Between a robot joint's turning flange and its housing there is an open seam with screw heads inside, and a rubber band is stretched over it. This part lies under the band, covers the seam and lets the two sides turn against each other at up to 180°/s without grease. From the flange's back face, the gap runs for 4 mm; then comes the housing's neck, 113 mm across and 3.2 mm long, which ends at the 116 mm barrel. On one side the housing's port juts 7.3 mm out from the barrel, right behind the neck. The flange's own seat for the band is 114.7 mm across. For service the part must move back over the barrel to let a spanner in. Yearly need: 4,500.

Dry sliding under a rubber band calls for PTFE. At 180°/s the neck's surface moves at 3.14 × 56.5 = 177 mm/s, which it stands without grease. The ring is turned from tube to 114.7 mm outside and, drawn shut, lies within 0.2 mm of the flange's seat, so the band lies almost flat across both. It is 6.7 mm wide in a space of 7.2 and so can't jam endways.

A closed ring could not pass the 116 mm barrel, so it has a 1 mm slit. The bore is 113.3 mm when free. The band draws the slit shut, which takes 1/π = 0.3 mm off the diameter and brings the bore down onto the 113 mm neck. With the band rolled aside, the ring can be spread over the barrel and pushed back, except beside the port, which leaves it no room. To reach the screws there, it is opened at the slit and taken off. Its 0.7 mm wall bends easily enough for that: even laid out straight, it is strained by only 0.7/114 = 0.6%.

The model, in CadQuery:

```python
"""Large sliding ring. The rubber band draws its slit shut on the housing's neck; without that it springs open, and is pushed back for the spanner."""

import cadquery as cq

RING_SLIT = 1

d = 116  # barrel
gap, neck = 4, 3.2  # coupling and seam
neck_d, seam_d = d - 3, d - 1.3


def make_ring(outside, bore, height):
    return cq.Workplane("XY").circle(outside / 2).circle(bore / 2).extrude(height)


ring = make_ring(seam_d, neck_d + 0.3 * RING_SLIT, gap + neck - 0.5)
slit = cq.Workplane("XY").box(d, RING_SLIT, d, centered=(False, True, True))

result = ring.cut(slit)
```
